The face plate is the middle of a tilting cradle: it holds a motor behind and a chuck spindle's bearing in front, in line. Datum: motor's face, on the axis; forward is positive.

- Motor, NEMA 23: pilot 38.1 × 1.6 mm, M5 screws on a 47.14 mm square, reaching 9 mm in.
- Motor cover: 80 mm square flange, M5 screws on a 69.6 mm square, reaching 7.5 mm.
- Bearing: 60 mm outside, from 14.5 to 24.5 mm; its outer ring may be touched only outside 52 mm diameter.
- Spindle flange turning behind it: 41 mm, from 11.5 mm on.
- Cap that presses on the ring: 65 mm square, corners R4.5, 4 mm thick, M3 screws on a 56 mm square.
- Cheeks, 84 mm wide, inner faces 92 mm apart: at 15 mm, M6 screws at ±35 mm, reaching 15 mm, and 4 mm dowels at +24 and −16 mm, 7 mm in.
- Load: 30 N m tilting the bearing.
- 2,000 a year.

Coupling life depends on bearing and motor sharing an axis. I mill the plate from 6061 and bore the bearing seat, the cap's recess and the 38.2 mm motor register from the front in one set-up. The register is a through bore, which makes that possible.

The plate fills the 92 × 84 mm between the cheeks and is 27 mm thick. That lets the cap in by 2.5 mm. The recess floor lies 0.1 mm below the ring's front face, so the cap clamps the ring and not the plate. Behind the ring a 52 mm bore leaves a 4 mm wide shoulder and gives the spindle's flange 0.5 mm behind it.

The cheek screws cross the plate between 12 and 18 mm. The cover's threads stop at 8.7 mm and the motor's at 11 mm, so no hole breaks into another. Four blind 4.2 mm holes on the front, 6 mm deep, also stop short of them. Anodising is masked at the fits.

The model, in OpenSCAD:

```openscad
// Face plate. Motor face on z = 0. NEMA 23 mount behind, bearing seat in front.

$fn = 96;

CLEAR_6 = 6.6;
EDGE = 0.5;  // chamfer of edges and mouths
PLATE_L = 92;
PLATE_W = 84;
PLATE_T = 27;
FRONT = 40;
REAR = FRONT - PLATE_T;
CHEEK_PITCH = 70;
CHEEK_SCREW_Z = 28;
CHEEK_TAP = 17;
DOWEL_IN = 7;
DOWEL_TIGHT = 3.98;
DOWEL_SEAT = DOWEL_IN + 1;
DOWEL_Y = [24, -16];  // uneven, so that each cheek fits its own side only
COVER_PITCH = 69.6;
COVER_TAP = 8.7;
MOTOR_TAP = 11;
FRONT_HOLE = 4.2;  // these and the cover's threads end short of the cheek screws
FRONT_HOLE_DEEP = 6;
CAP_W = 65;
CAP_R = 4.5;
CAP_PITCH = 56;
CAP_TAP = 8;
CAP_T = 4;  // let into the plate; it bears on the bearing, NIP over the recess's floor
CAP_SUNK = 2.5;
CAP_PLAY = 0.2;
NIP = 0.1;
BEARING_D = 60;
BEARING_W = 10;
OUTER_LAND = 52;
FLANGE_T = 3;
FLANGE_GAP = 0.5;
MOTOR_PITCH = 47.14;
PILOT_BORE = 38.2;
SIDES = [-1, 1];

floor_z = PLATE_T - CAP_SUNK - NIP;
eps = 0.01;

// The four corners of a centred square.
module grid(pitch) {
    for (i = SIDES, j = SIDES)
        translate([i * pitch / 2, j * pitch / 2, 0])
            children();
}

// On both ends of the face plate, z outward.
module edge_places(ys) {
    for (side = SIDES, y = ys)
        translate([side * PLATE_L / 2, y, CHEEK_SCREW_Z - REAR])
            rotate([0, side * 90, 0])
                children();
}

module cap_outline(play = 0) {
    offset(r = CAP_R + play)
        square(CAP_W - 2 * CAP_R, center = true);
}

// A plate with both rims chamfered.
module slab(length, width, thickness) {
    hull() {
        translate([0, 0, thickness / 2]) {
            cube([length, width, thickness - 2 * EDGE], center = true);
            cube([length - 2 * EDGE, width - 2 * EDGE, thickness], center = true);
        }
    }
}

// Down from z = 0.
module hole(r, depth) {
    translate([0, 0, -depth])
        cylinder(r = r, h = depth + eps);
}

// Down from z = 0, with a 90 degree mouth.
module countersunk_hole(r, sink_r, depth) {
    hole(r, depth);
    translate([0, 0, r - sink_r])
        cylinder(r1 = r, r2 = sink_r + eps, h = sink_r - r + eps);
}

difference() {
    slab(PLATE_L, PLATE_W, PLATE_T);

    translate([0, 0, PLATE_T])
        grid(COVER_PITCH)
            countersunk_hole(FRONT_HOLE / 2, CLEAR_6 / 2, FRONT_HOLE_DEEP);

    translate([0, 0, floor_z]) {
        linear_extrude(CAP_T)
            cap_outline(CAP_PLAY);
        countersunk_hole(BEARING_D / 2, BEARING_D / 2 + EDGE, BEARING_W - NIP, $fn = 192);
        hole(OUTER_LAND / 2, BEARING_W - NIP + FLANGE_T + FLANGE_GAP, $fn = 192);
        hole(PILOT_BORE / 2, floor_z + eps, $fn = 192);
        grid(CAP_PITCH)
            hole(3 / 2, CAP_TAP);
    }

    for (tap = [[COVER_PITCH, COVER_TAP], [MOTOR_PITCH, MOTOR_TAP]])
        grid(tap[0])
            translate([0, 0, -eps])
                cylinder(d = 5, h = tap[1] + eps);

    edge_places([for (side = SIDES) side * CHEEK_PITCH / 2])
        hole(6 / 2, CHEEK_TAP);
    edge_places(DOWEL_Y)
        hole(DOWEL_TIGHT / 2, DOWEL_SEAT);
}
```
